At each of a drone's four feet, a leg meets a skid at a right angle. Both are aluminium tubes of 20 mm diameter and 1.5 mm wall. A joint made of two halves clamps them; this is one half.

The joint must:
- hold the skid, which runs straight through and has a 3.4 mm cross hole on the leg's centreline;
- hold the leg, whose end stands 14 mm from the skid's axis;
- carry 658 N along the leg in a hard landing;
- keep the skid from turning or sliding;
- come apart with a screwdriver and a key when a tube is bent.

There is no welding in the shop. Mud and fertiliser get everywhere. Eight halves go into each drone, 24,000 a year, and fewer different pieces would help the dealers.

Both halves can be the same piece if the screws are arranged for it. On one side of the leg a boss has a clearance hole, on the other a pilot hole. Turn a second half over and each screw finds its thread. One mould then makes all 24,000.

The halves stand 0.8 mm apart when they touch the tubes, so the screws grip aluminium, not nylon on nylon. The skid's bed is 52 mm long. A 3.3 mm hole through its middle takes an M3 bolt, which also passes through the skid and locks it. On a plain round boss the bolt's nut turns with it, and a 5.5 mm spanner is needed as a third tool. So the boss is about 10 mm wide and stands 2.5 mm out of the barrel, with a hexagonal pocket 5.7 mm across flats and 2 mm deep, which holds the nut on one half and takes the bolt's round head on the other. The nut measures 6 mm across its corners, so it can't turn in there.

The leg lands on a shoulder 13.9 mm from the skid's axis. The two halves' shoulders make a ring of about 60 mm², so 658 N gives 11 MPa, easy for PA6-GF30. Barrels with a wall of 3.3 mm round the skid and 3.1 mm round the leg, and a 3 mm web between them, keep the thickness even for moulding, and everything draws square to the parting plane.

The model, in CadQuery:

```python
"""Skid tee."""

import math
import cadquery as cq

DRAFT = 1
CORE_DRAFT = 0.6
GEAR_D = 20
SKID_SETBACK = 14
HALF_GAP, HALF_BOSS, PILOT_BOSS = 0.4, 6, 10.5  # clamp halves stand apart, so that their screws grip the tubes
SKID_TEE_SCREWS = [(14.5, 30)]  # each half has their pilots on its other side
NUT_BOSS, NUT_POCKET, NUT_DEPTH = 10.4, 5.7, 2  # the pocket keeps the bolt's nut from turning, or takes its round head


def cos(degrees):
    return math.cos(math.radians(degrees))


def tan(degrees):
    return math.tan(math.radians(degrees))


def post(d, x, y, start, end, angle):
    """A round boss or core from start to end, narrowing by angle."""
    height = end - start
    return cq.Solid.makeCone(d / 2, d / 2 - height * tan(angle), height, cq.Vector(x, y, start))


def barrel(d, angle, start, end):
    """A round body in the XY plane, with ends that lean for draft."""
    return (
        cq.Workplane("XZ")
        .polyline([(start, 0), (start + 0.4, -d / 2), (end - 0.4, -d / 2), (end, 0)])
        .close()
        .revolve(360, (0, 0), (1, 0))
        .rotate((0, 0, 0), (0, 0, 1), angle)
    )


def clamp_half(d, branches, web, screws, pilots):
    """One of two shells that screws draw onto tubes. A branch is (angle, start and end of its barrel, start of its bore)."""
    seat = d / 2 + 3.8  # of the middle bolt's head and nut

    half = cq.Workplane("XY").placeSketch(web).extrude(3.4, taper=DRAFT)
    for k, (angle, start, end, _) in enumerate(branches):
        half = half.union(barrel(d + 6.6 - 0.4 * k, angle, start, end))
    for points, width, height in (
        (screws, 8.4, HALF_BOSS),
        (pilots, 8.4, PILOT_BOSS),
        ([(0, 0)], NUT_BOSS, seat + NUT_DEPTH),
    ):
        for x, y in points:
            half = half.union(post(width, x, y, 0, height, DRAFT))

    # The tubes' beds, and narrower hollows behind the shoulders that stop them
    for k, (angle, _, end, bore) in enumerate(branches):
        half = half.cut(barrel(d - 0.04, angle, bore, end + 2))
        if bore > 0:
            half = half.cut(barrel(d - 2 - 0.1 * k, angle, -1, bore + 1))

    half = half.intersect(
        cq.Workplane("XY", origin=(0, 0, HALF_GAP)).box(120, 120, 40, centered=(True, True, False))
    )

    # The nut's pocket narrows towards its seat
    depth = NUT_DEPTH + 1
    mouth = cq.Plane(origin=(0, 0, seat + depth), xDir=(1, 0, 0), normal=(0, 0, -1))
    half = half.cut(
        cq.Workplane(mouth)
        .polygon(6, (NUT_POCKET + 2 * depth * tan(CORE_DRAFT)) / cos(30))
        .extrude(depth, taper=CORE_DRAFT)
    )

    for points, size, start, angle in (
        (screws, 3.8, 0, -DRAFT),
        (screws, 7.2, HALF_BOSS, -DRAFT),
        (pilots, 2.85, 0, -CORE_DRAFT),
        ([(0, 0)], 3.3, 0, -CORE_DRAFT),
    ):
        for x, y in points:
            half = half.cut(post(size, x, y, start, d, angle))
    return half


SKID_TEE = GEAR_D, [(0, -26, 26, -28), (90, 0, 44, SKID_SETBACK - 0.5)]

web = (
    cq.Sketch()
    .polygon([(-24, 8), (24, 8), (18.5, 35), (-18.5, 35), (-24, 8)])
    .vertices(">Y")
    .fillet(3)
    .reset()
)

result = clamp_half(*SKID_TEE, web, SKID_TEE_SCREWS, [(-x, y) for x, y in SKID_TEE_SCREWS])
```
